A solar module's lead, 6 mm across, lies in the lower half of a seat on a polycarbonate junction box, and this piece must close the upper half for good, hold the lead against an 80 N pull and shut the notch through which the lead came in, before liquid silicone fills the box to z = 17 mm. With x from the box's datum and z from its base, the seat's top face is at z = 5.3, on the cable's axis, 22.8 mm wide and ending at x = 36; its bore is 8 mm up to x = 30 for a rubber sleeve, then 6 mm, with 5.2 mm ribs at x = 31 to 32 and 33.5 to 34.5. The notch is 10 mm wide at z = 5.3 and widens 1° a side up to z = 17.5 in an end wall whose outer face is at x = 21, leaning in 1°; outside that wall the cover comes down to z = 11, and beside the bore two pockets, 10 x 4.5 mm and 3.8 mm deep, are centred at x = 28, y = ±7.75. Outdoors, 1,000,000 a year.

The joint must be permanent and tight to liquid, so I weld the piece on by ultrasound. That calls for the box's own plastic, flame-retardant polycarbonate, injection moulded.

An arch completes the bores and repeats the two ribs, so the jacket is gripped all round. The ribs bite 0.4 mm. Their shoulders total 2 x π/4 x (6² - 5.2²) = 14 mm², so 80 N presses the jacket with 5.7 MPa; the grip still has to be tested. The arch is 1.5 mm thick over the sleeve and tops out at z = 10.8, just below the cover.

A 1.5 mm shutter stands at the arch's inner end and fills the notch to z = 17.5, above the silicone. It has the notch's 1° taper, so it drops in from above and closes only at the end.

Flat flanges, 1.5 mm thick, give the weld its area on both sides. A tongue under each reaches 1.5 mm into a pocket, about 0.2 mm from its inner wall, and locates the piece while it is welded.

CAD program (CadQuery, mm):

```python
"""Cable clamp."""

from math import radians, tan
import cadquery as cq

BOX_L = 58
BOX_X = -8
BOX_W = 23
NOSE_END, NOSE_R = 36, 5
BOX_H = 17.5
BOX_WALL = 1.7
WALL = 1.5
DRAFT = 1
PLAY = 0.1
SLIP = 0.2
SKIRT_T = 1.2
POCKET_X, POCKET_L, RIB_W, CLAMP_RIB_XS, CLAMP_BITE, ENTRY_W = 28, 10, 1, (31, 33.5), 0.4, 10
GROMMET_D = 8
GROMMET_X = 19
GROMMET_L = 11
TERMINAL_T = 0.8
TERMINAL_Z = 3.5
BOX_END = BOX_X + BOX_L / 2
TERMINAL_TOP = TERMINAL_Z + TERMINAL_T
CABLE_D = 6
CORE_D = 2.6
CORE_FLAT = 0.3
JACKET_X = 16
CABLE_Z = TERMINAL_TOP + CORE_D / 2 - CORE_FLAT


def drafted(height, angle=DRAFT):
    return height * tan(radians(angle))


def cable_way():
    """Between box and clamp: the grommet's seat, then two ribs that bite the jacket all round."""
    seat_end, bitten = GROMMET_X + GROMMET_L, CABLE_D - 2 * CLAMP_BITE
    ribs = [point for x in CLAMP_RIB_XS for point in ((CABLE_D, x), (bitten, x), (bitten, x + RIB_W), (CABLE_D, x + RIB_W))]
    profile = [
        (0, JACKET_X), (GROMMET_D, JACKET_X), (GROMMET_D, seat_end), (CABLE_D, seat_end), *ribs, (CABLE_D, NOSE_END), (0, NOSE_END)]
    return (
        cq.Workplane("XZ", origin=(0, 0, CABLE_Z))
        .polyline([(x, diameter / 2) for diameter, x in profile])
        .close()
        .revolve(360, (0, 0), (1, 0))
    )


def entry_notch():
    """Through the end wall, open upward: the lead comes in already welded to its terminal."""
    return (
        cq.Workplane("XY", origin=(BOX_END, 0, CABLE_Z))
        .rect(3 * BOX_WALL, ENTRY_W)
        .extrude(BOX_H - CABLE_Z, taper=-DRAFT)
    )


# Drawn as welded, without the ridges that melt into the seam
end_wall = cq.Workplane(cq.Plane(origin=(BOX_END, 0, 0), xDir=(0, 1, 0), normal=(1, 0, drafted(1))))
shutter = entry_notch().intersect(end_wall.rect(2 * NOSE_END, 2 * NOSE_END).extrude(-WALL))  # closes the notch

outline = (
    cq.Workplane("XY", origin=(0, 0, CABLE_Z))
    .placeSketch(
        cq.Sketch()
        .push([((NOSE_END - PLAY) / 2, 0)])
        .rect(NOSE_END - PLAY, BOX_W - 2 * PLAY)
        .reset()
        .vertices()
        .fillet(NOSE_R)
    )
    .extrude(CABLE_D, taper=DRAFT)
)
tongues = (
    cq.Workplane("XY", origin=(POCKET_X, 0, CABLE_Z))
    .rarray(1, GROMMET_D + 2 * (WALL + SLIP) + SKIRT_T, 1, 2)
    .box(POCKET_L - 2, SKIRT_T, 2 * WALL)  # tongues that locate it for welding
)
flange = cq.Workplane("YZ", origin=(0, 0, CABLE_Z)).rect(BOX_W, 2 * WALL).extrude(NOSE_END)

result = (
    cq.Workplane("YZ", origin=(0, 0, CABLE_Z))
    .circle(GROMMET_D / 2 + WALL)
    .extrude(NOSE_END)
    .union(flange)
    .intersect(outline)
    .intersect(end_wall.rect(2 * NOSE_END, 2 * NOSE_END).extrude(NOSE_END))
    .union(shutter)
    .cut(cable_way())
    .union(tongues)
)
```
